The nut guide closes a pipette's handle from below, holds the tip cone and keeps the volume nut from turning. Levels are in mm above the handle's lower face.
- Tip cone: M10 × 1 thread, 10 long, shoulder at 0.
- Ejector collar: closes on the handle's lower face; outside Ø12.6 nothing may touch it. Its latch stands in the handle's slot up to 7.1, from 9.67 off the axis outwards; higher up the ejector's pusher runs past the slot, from 10.6 outwards.
- Handle: shoulder at 2, Ø19.4 below it; above it a bore of Ø18.5, narrowing 0.018 per mm, with a slot 7.9 wide at 28.
- Two Ø2 pins cross the handle at 5, 6.7 either side of the axis, at right angles to the way the slot faces.
- Volume nut: hexagon, 10 across flats, 6 long; its lower face slides from 22 to 11.
- Wave washer: Ø15.6, 0.9 high, stands under the counter at 28.
- Loads: 25 N up when a tip is fitted. Down: 25 N from ejecting, 20 N from the washer, 7 N from a spring.
- 50,000 a year.

Pushes and pulls take separate paths. Fitting a tip presses a Ø19.2 flange against the handle's shoulder. The downward loads add up to 52 N and go into the two cross pins. These run through a solid land for about 12.6 mm each, so the pressure is 52 / (2 × 2 × 12.6) = 1 MPa, which PP carries easily.

The flange lies 0.3 mm inside the handle, so the ejector collar stops on the handle. Only a small boss comes down to level 0 to meet the cone's shoulder.

Two lands fit the handle's tapered bore, one round the pins and one at the top. Between them the body is a Ø14.6 tube, which keeps the moulded wall thin and leaves no long surface to fit.

The hexagonal bore starts at 10 mm, 1 mm below the nut's lowest position. It has 0.06 mm a side there and widens upward by half a degree to release the core. A recess at 27.1 mm centres the washer, and a key in the handle's slot sets the angle for the pins.

The part in FreeCAD (millimetres):

```python
"""Nut guide. Two lands seat in the handle's tapered bore. The flange takes the push of fitting a tip, and two cross pins the pull of ejecting."""

import math

import FreeCAD as App
import Part
from FreeCAD import Vector

DRAFT = 0.009  # half a degree a side
PLAY, HEX_PLAY = 0.1, 0.06  # a side, in moulded running and slip fits; less round drawn bar, which is never over size
STROKE, BLOW_OUT = 8, 3
BORE_R, SLOT_W = 9.26, 4.2  # radius of the handle's bore and half width of its slot, both at the handle's lower face
SEAT_H, SEAT_R = 2, 9.7  # shoulder of the nut guide
DOWEL_D, DOWEL_L, DOWEL_H, DOWEL_X, DOWEL_END = 2, 16, 5, 6.7, 7.4  # its two pins, driven in from +y
NUT_AF, NUT_L, STOP_H = 10, 6, 28  # STOP_H: the upper stop
GUIDE_FLOOR = STOP_H - NUT_L - STROKE - BLOW_OUT - 1
WAVE_OD = 15.6
WAVE_L = 0.9
GUIDE_TOP, GUIDE_RIM = STOP_H - WAVE_L, 0.5
LUG_TIP = 10.2
CONE_THREAD = 10


def turned(*points):
    """A solid of revolution about z, from (radius, height) points."""
    outline = [Vector(r, 0, z) for r, z in points]
    half = Part.Face(Part.makePolygon(outline + outline[:1]))
    return half.revolve(Vector(0, 0, 0), Vector(0, 0, 1), 360)


def bore_r(h):
    return BORE_R - DRAFT * h


def slot_w(h):
    return SLOT_W - DRAFT * h


def hexagon(apothem, z):
    """A hexagonal wire at height z, with a corner on +x."""
    r = apothem / math.cos(math.radians(30))
    corners = [Vector(r * math.cos(math.radians(a)), r * math.sin(math.radians(a)), z) for a in range(0, 360, 60)]
    return Part.makePolygon(corners + corners[:1])


def dowel_holes():
    return [Part.makeCylinder(DOWEL_D / 2, 2 * DOWEL_L, Vector(x, -DOWEL_END, DOWEL_H), Vector(0, 1, 0))
            for x in (-DOWEL_X, DOWEL_X)]


tube, flange, recess, rim = 7.3, SEAT_R - PLAY, WAVE_OD / 2 + 0.2, GUIDE_TOP + GUIDE_RIM
low, high, under = DOWEL_H - 1.9, DOWEL_H + 2.4, GUIDE_TOP - 2.5
guide = turned((CONE_THREAD / 2, 0), (6.2, 0), (6.5, 0.3), (flange, 0.3), (flange, SEAT_H), (tube, SEAT_H),
               (tube, low), (bore_r(low), low), (bore_r(high), high), (tube, high),
               (tube, under), (bore_r(under), under), (bore_r(rim), rim), (recess, rim), (recess, GUIDE_TOP),
               (6.1, GUIDE_TOP), (CONE_THREAD / 2, GUIDE_TOP - 1))

# key in the handle's slot
key_w = 2 * slot_w(STOP_H) - 2 * PLAY
key = Part.makeBox(LUG_TIP - tube, key_w, GUIDE_TOP - under, Vector(tube, -key_w / 2, under))
guide = guide.fuse(key).removeSplitter()

apothem = NUT_AF / 2 + HEX_PLAY
widening = (GUIDE_TOP - GUIDE_FLOOR) * math.tan(math.radians(0.5))
nut_hole = Part.makeLoft([hexagon(apothem, GUIDE_FLOOR), hexagon(apothem + widening, GUIDE_TOP)], True, True)
guide = guide.cut(nut_hole)
guide = guide.cut(dowel_holes())

result = guide
Part.show(result)
```
